We need the right hand of a crawling baby toy, skin-coloured, palm on the floor, with recognisable fingers. It carries part of the toy's weight and is what a child grabs: 70 N along the arm, and 0.34 N m of twist.

Take the floor under the wrist as datum, y toward the fingers, z up. The arm's axis passes through z = 9.2 and slopes down 55° toward +y. The sleeve leaves a round room about 10.6 mm across on that axis, and ends 1 mm past the datum point along it.

Two things in the sleeve can hold the hand. From the upper half an upright key, 6 by 6.4 mm with 1.5 mm corners, comes down to z = 8 on the datum axis; it widens upward by 0.6° a side. From the lower half a 4.4 mm peg comes up to z = 15.5 at (0, −7.2). The sleeve widens further in, and leaves room for an eye 8.2 mm across round this peg, from z = 12.2 to 17. The hand is fitted from below, before the lower half. 200,000 a year.

The key can stop twist and the peg can stop a pull, so the root is built round both. A 10.2 mm round stem fills the sleeve. Its pocket fits the key with 0.1 mm all round, and the nearly square shape takes the 0.34 N m.

Behind it an eye, 8.2 mm across, takes the peg. Its hole is blind, with a roof 1.4 mm thick. The downward part of the pull, 70 × sin 55° = 57 N, therefore presses the roof onto the peg's end. The peg belongs to the lower half, so the chest's screws, which join the halves, must still hold these 57 N. With a through hole the stem would wedge against the sleeve's sloping wall instead, with 57 / cos 55° = 100 N, and drive the lower half back as well as down.

The palm is a sheared egg that touches the floor at its heel, 2.4 mm ahead of the wrist, and rises toward the fingers. Fingers and thumb are round bars of 3.8 mm. A hollow under the palm and a core in the wrist take out the thickest plastic, which would otherwise sink as it cools.

It is moulded in skin-coloured ABS, with two slides under the wrist.

The model, in CadQuery:

```python
"""Right hand. Its origin is on the floor under the wrist, with the fingers toward +y."""

import math
import cadquery as cq

WALL = 1.5
DRAFT = 0.6  # degrees, on bosses, wells and ribs
PLAY = 0.1
BOSS_D = 4.4
CUFF_L = 2
WRIST_Z = 9.2
ARM_PITCH = 55
PALM_AT, PALM, PALM_RISE = (-2, 5.8, 4.35), (5.5, 8.6, 4), 0.2  # the hand rests on its heel, and rises toward the fingers
PALM_SKEW = -0.3  # the heel lies in line with the wrist, so that the lower cuff passes it
CUP_AT, CUP = (-2.5, 7.8, 0.8), (3.5, 3.4, 4.2)  # hollow of the palm
FINGERS = [(1.6, 10.8), (-0.8, 12.8), (-3.6, 13.4), (-6.4, 12.4)]  # tips, from the little finger in
FINGER_R, THUMB = 1.9, (-9.5, 6.5)  # thumb
STEM_D, STEM_L, STEM_BALL, STEM_CORE = 10.2, 7, 1.4, (5, 3.4, 1, 3)  # root of the hand
KEY, KEY_Z = (6, 6.4, 1.5), 8  # the root sits on a square key of the upper sleeve
WRIST_PEG = (0, -7.2)
WRIST_PEG_TOP = 15.5
WRIST_EYE_D, WRIST_EYE_Z = 8.2, 12.2  # the peg stands in a blind eye of the root, so that a pull bears on the peg's end and doesn't wedge the stem in the sleeve


def tan(degrees):
    return math.tan(math.radians(degrees))


def post(at, z0, z1, d):
    """A boss, pin or hole along z: d across at z0, and widening with the draft toward z1."""
    return cq.Solid.makeCone(
        d / 2,
        d / 2 + abs(z1 - z0) * tan(DRAFT),
        abs(z1 - z0),
        cq.Vector(at[0], at[1], z0),
        cq.Vector(0, 0, math.copysign(1, z1 - z0)),
    )


def capsule(a, b, r):
    """A finger: a round bar from a to b with ball ends."""
    a, b = cq.Vector(a), cq.Vector(b)
    long, k = (b - a).Length, r * math.sqrt(0.5)
    bar = (
        cq.Workplane("XZ")
        .moveTo(0, -r)
        .threePointArc((k, -k), (r, 0))
        .lineTo(r, long)
        .threePointArc((k, long + k), (0, long + r))
        .close()
        .revolve(360, (0, 0), (0, 1))
    )
    return cq.Workplane(obj=bar.val().moved(cq.Location(cq.Plane(a, None, b - a))))


def past(origin, normal, size):
    """A block that stands on the plane."""
    return cq.Workplane(cq.Plane(origin, None, normal)).rect(size, size).extrude(size)


def egg(at, size, rise=0.0, skew=0.0):
    """An ellipsoid with these half sizes, sheared so that it rises and moves sideways along y."""
    ball = cq.Workplane("XZ").sphere(1).val()
    return ball.transformGeometry(
        cq.Matrix(
            [
                [size[0], skew * size[1], 0, at[0]],
                [0, size[1], 0, at[1]],
                [0, rise * size[1], size[2], at[2]],
                [0, 0, 0, 1],
            ]
        )
    )


def on_palm(x, y):
    return x, y, PALM_AT[2] + PALM_RISE * (y - PALM_AT[1])


wrist = cq.Plane(
    (0, 0, WRIST_Z),
    (1, 0, 0),
    (0, math.cos(math.radians(ARM_PITCH)), -math.sin(math.radians(ARM_PITCH))),
)  # in a hand's own coordinates
back = wrist.zDir * -1

hand = cq.Workplane(obj=egg(PALM_AT, PALM, PALM_RISE, PALM_SKEW))
for x, y in FINGERS:
    hand = hand.union(
        capsule(on_palm(PALM_AT[0] + 0.75 * (x - PALM_AT[0]), PALM_AT[1]), on_palm(x, y), FINGER_R)
    )
hand = hand.union(capsule(on_palm(PALM_AT[0] - 2, PALM_AT[1] - 2), on_palm(*THUMB), FINGER_R))
hand = hand.cut(past(wrist.toWorldCoords((0, 0, CUFF_L / 2 + PLAY)), back, 40))

stem_end = wrist.toWorldCoords((0, 0, -STEM_L))
stem = capsule(stem_end, wrist.toWorldCoords((0, 0, STEM_BALL)), STEM_D / 2).cut(past(stem_end, back, 20))
hand = hand.union(stem)

# the eye for the lower sleeve's peg
eye_r = WRIST_EYE_D / 2
eye = (
    cq.Workplane("XY", origin=(WRIST_PEG[0], WRIST_PEG[1], WRIST_EYE_Z))
    .moveTo(-eye_r, 0)
    .threePointArc((0, -eye_r), (eye_r, 0))
    .lineTo(eye_r, -WRIST_PEG[1] - KEY[1] / 2 + 1)
    .lineTo(-eye_r, -WRIST_PEG[1] - KEY[1] / 2 + 1)
    .close()
    .extrude(WRIST_PEG_TOP + WALL - WRIST_EYE_Z, taper=DRAFT)
)
hand = hand.union(eye)

# the wrist is cored from above, inside the sleeve
core = (
    cq.Workplane("XY", origin=(0, STEM_CORE[2], STEM_CORE[3]))
    .slot2D(*STEM_CORE[:2])
    .extrude(16, taper=-DRAFT)
)
hand = hand.cut(core)

# The upright key that a hand sits on, in the hand's coordinates. It widens toward the top.
key_outline = (
    cq.Sketch()
    .rect(KEY[0] + 2 * PLAY, KEY[1] + 2 * PLAY)
    .vertices()
    .fillet(KEY[2] + PLAY)
)
hand_key = (
    cq.Workplane("XY", origin=(0, 0, KEY_Z))
    .placeSketch(key_outline)
    .extrude(30 - KEY_Z, taper=-DRAFT)
)

result = (
    hand.cut(cq.Workplane(obj=egg(CUP_AT, CUP)))
    .cut(hand_key)
    .cut(cq.Workplane(obj=post(WRIST_PEG, WRIST_PEG_TOP + PLAY, 0, BOSS_D + 2 * PLAY)))
)
```
